Under the top beam of an axle jack, two 54 mm steel rollers on a common axle travel 129 mm while pressing upward with up to 39 kN together. The beam is a 200 × 100 mm tube with an 8 mm wall and 12 mm corner radii; the axle's centre runs 35 mm below it. Each roller is 70 mm long and reaches from 10.5 to 80.5 mm from the beam's middle. A wear and load-spreading piece is needed between rollers and tube, 150 a year. The scissor arms on either side have their inner faces 81 mm from the beam's middle, and their ends, rounded to 32 mm radius about the axle, rise past the rollers. A 20 mm guide plate is welded under the middle of this piece.

Rolling straight on the tube, the load would dent and bend an 8 mm wall. The rollers leave 35 − 27 = 8 mm, so an 8 mm plate fills the gap and doubles the steel above them.

It is a plain rectangle, laser-cut from S355, which welds to the tube without trouble, and it is powder-coated with the beam.

The width is 150 mm. The arm ends rise 5 mm above the plate's lower face, so the plate has to stay between them, and it clears each arm by 6 mm. It also leaves 13 mm of the tube's flat on each side for the weld. The rollers overhang the plate's long edges by 5.5 mm and bear on about 64 mm of their length, so they pass over these welds: a 5 mm fillet stays 3 mm clear of them. The length is 239 mm, the rollers' travel plus 55 mm at each end, so the load never reaches the plate's short ends and spreads into the tube at both ends of the stroke.

The part in CadQuery (millimetres):

```python
"""Roller plate. Spreads the load of the top rollers over the tube's wall."""

import math

import cadquery as cq

ARM_L = 505
ARM_RANGE = (10, 31)
ROLLER_PLATE_B, ROLLER_PLATE_T = 150, 8

TRACK_ENDS = [2 * ARM_L * math.cos(math.radians(angle)) for angle in ARM_RANGE]
TRACK_L = round(TRACK_ENDS[0] - TRACK_ENDS[1]) + 10

result = cq.Workplane("XY").box(TRACK_L + 100, ROLLER_PLATE_B, ROLLER_PLATE_T)
```
